- Holds a drone's flight controller to its deck and keeps rotor vibration from its inertial sensors.
- The controller is 44 x 60 mm with 3 mm corners, 16 mm high, and weighs 65 g. Its underside is flat, without screw holes.
- The deck below is flat aluminium. Cable openings leave a solid field 60 mm wide and 70 mm long.
- About 20 mm is free above the controller.
- Vibration in hover: 53 Hz from the rotors and 107 Hz from their blades.
- -10 to 40 °C, in a vented, damp housing.
- 400 a year.

With no screw holes in the controller, the pads must be both spring and fastening. Adhesive damping foam does both, and is laser cut from sheet without a tool.

The load is tiny: 65 g is 0.64 N, and over four pads of 8 x 8 mm that is about 2.5 kPa. Only a soft foam moves at all under so little, so a dense rubber sheet would pass the vibration straight through.

Four small pads carry the controller, each 8 x 8 mm and 12 mm thick. The program draws one of them, and 400 controllers a year take 1600. They let the case rock, and the sensors read that as the aircraft tilting. A single pad under the whole underside would rock less, and would give the adhesive the most area.

But such a pad, 3 mm thick, fails at the main task. Even a soft foam has a modulus of about 0.1 N/mm², which makes its stiffness 0.1 x 44 x 60 / 3 = 88 N/mm. On that, 65 g resonates at about 185 Hz, and isolation starts only at 1.4 times as much, 260 Hz. It takes out nothing at 53 and 107 Hz: it adds about 9% and 50%.

The four pads are of silicone foam no stiffer than that, which also stays soft at -10 °C. Together they have 0.1 x 4 x 8 x 8 / 12 = 2.1 N/mm, so the controller resonates at about 29 Hz, and roughly 40% gets through at 53 Hz and 8% at 107 Hz. The controller sits 9 mm higher than on a 3 mm pad, with about 11 mm free above it. The designer of its leads is asked to give them that length and a loose bow, so that they don't bridge the soft foam. Some rocking has to be accepted. The deck's designer is asked to place the pads' centres 13 mm to each side of the controller's middle and 18 mm before and behind it, where it rocks at about 30 Hz. Right out at the corners they would raise that to about 40 Hz, and rocking at 53 Hz would grow instead of shrinking.

The adhesive must be a silicone one, as others don't hold on silicone foam. It has only 4 x 8 x 8 = 256 mm², a tenth of what full cover gives. A knock of ten times the controller's weight pulls on it with 6.4 N, or 0.025 N/mm²; that it holds this, warm and damp, is to be tested before flight. How much they take out at 53 and 107 Hz, and how far the case rocks, is to be measured in flight.

CAD program (build123d, mm):

```python
"""Foam pad, one of four under the flight controller."""

import math
from build123d import *

PAD_W, PAD_T = 8, 12  # small and thick, so that four in soft silicone foam isolate 65 g from 53 Hz up


def oblong(w, h, radius=0, spots=((0, 0),)):
    with BuildSketch() as sketch:
        with Locations(*spots):
            if radius * 2 >= min(w, h):
                SlotOverall(max(w, h), min(w, h), rotation=0 if w > h else 90)
            elif radius:
                RectangleRounded(w, h, radius)
            else:
                Rectangle(w, h)
    return sketch.sketch


def prism(sketch, z0, z1, on=Plane.XY, mode=Mode.ADD, draft=0):
    """A sketch extruded from z0 to z1, narrowing by the draft."""
    placed = on.offset(z0).location * sketch
    if draft and z1 < z0:
        placed = Compound([-face for face in placed.faces()])
    return extrude(placed.faces(), amount=abs(z1 - z0), dir=on.z_dir * math.copysign(1, z1 - z0), taper=draft, mode=mode)


with BuildPart() as pad:
    prism(oblong(PAD_W, PAD_W), 0, PAD_T)

result = pad.part
```
